Two diaphragm pumps hang side by side under a drone's plastic spray tank. Design the piece between pumps and tank.

Seen from below, with the origin midway between the pumps, the tank has four M4 inserts at x = ±60, y = ±11. Their faces stand 2 mm proud of the tank's floor. The tank's shrinkage scatters by about 1%, so their spacing does too. The pumps are centred at x = ±100. Each weighs 0.34 kg and has a flat foot of 56 x 32 mm with M3 threads at ±23 and ±11 mm from its centre. The pump's axis lies 25 mm below the foot's face, and its motor is 44 mm across.

They run at 3,000 rpm, and the mounting must not resonate with that. Landings reach 2.2 g. Pesticide drips on everything. Volume: 2,000 a year.

The pumps shake at 50 Hz, so stiffness decides. A flat plate, 38 mm wide, is held at ±60 mm and carries a pump 40 mm outside each pair of screws. In 3.04 mm aluminium sheet it would give about 53 N/mm at each pump, so a pump would bob on it at √(53,000 / 0.34) / 2π = 63 Hz. But the pump's mass hangs about 26 mm below the plate's middle and tilts with it: 62 N m/rad against 0.00032 kg m² gives 70 Hz. The two motions go together, and ring at 1 / √(1/63² + 1/70²) = 47 Hz, or about 50 Hz if the pump's foot stiffens the plate.

So 3.04 mm sheet would resonate with the pumps. The plate is therefore 4 mm thick, and rings at 47 x (4 / 3.04)^1.5 = 71 Hz. This takes the tank as rigid, while its plastic floor gives and lowers the figure, so it must be tested.

Strength is no issue: a 2.2 g landing puts 7.3 N on each side, under 10 MPa at the screws.

The plate is 260 mm long, 7 mm beyond the last screws. It is laser cut, which needs no tool at this volume, then deburred and anodised. Slots of 8.8 x 4.8 mm point to the middle and take up the tank's scatter. The pumps are screwed on from above first; low button heads fit in the 2 mm that the inserts leave under the tank.

CAD program (CadQuery, mm):

```python
"""Pump bracket. Screwed on close beside each pump, and 4 mm thick, so that on a rigid tank it rings at 71 Hz, above their 50 Hz."""

import math
import cadquery as cq

SIDES = (1, -1)
CORNERS = ((1, 1), (-1, 1), (-1, -1), (1, -1))
M3_CLEAR = 3.4
SHRINK_SLOT = (8.8, 4.8)
PUMP_X = 100
PUMP_SCREWS = [(sx * 23, sy * 11) for sx, sy in CORNERS]
BRACKET_T, BRACKET_SCREWS = 4, [(sx * 60, sy * 11) for sx, sy in CORNERS]


def shrink_slots(places):
    """A slot at each of the tank's inserts, pointing to the middle of their pattern."""
    u, v = (sum(values) / len(places) for values in zip(*places))
    slots = cq.Workplane("XY")
    for x, y in places:
        slots = slots.moveTo(x, y).slot2D(*SHRINK_SLOT, math.degrees(math.atan2(y - v, x - u)))
    return slots


end = PUMP_X + PUMP_SCREWS[0][0] + 7
result = (
    cq.Workplane("XY")
    .rect(2 * end, 38)
    .extrude(BRACKET_T)
    .edges("|Z")
    .fillet(6)
    .cut(shrink_slots(BRACKET_SCREWS).extrude(BRACKET_T))
    .faces(">Z")
    .workplane(origin=(0, 0, BRACKET_T))
    .pushPoints([(s * PUMP_X + x, y) for s in SIDES for x, y in PUMP_SCREWS])
    .hole(M3_CLEAR)
)
```
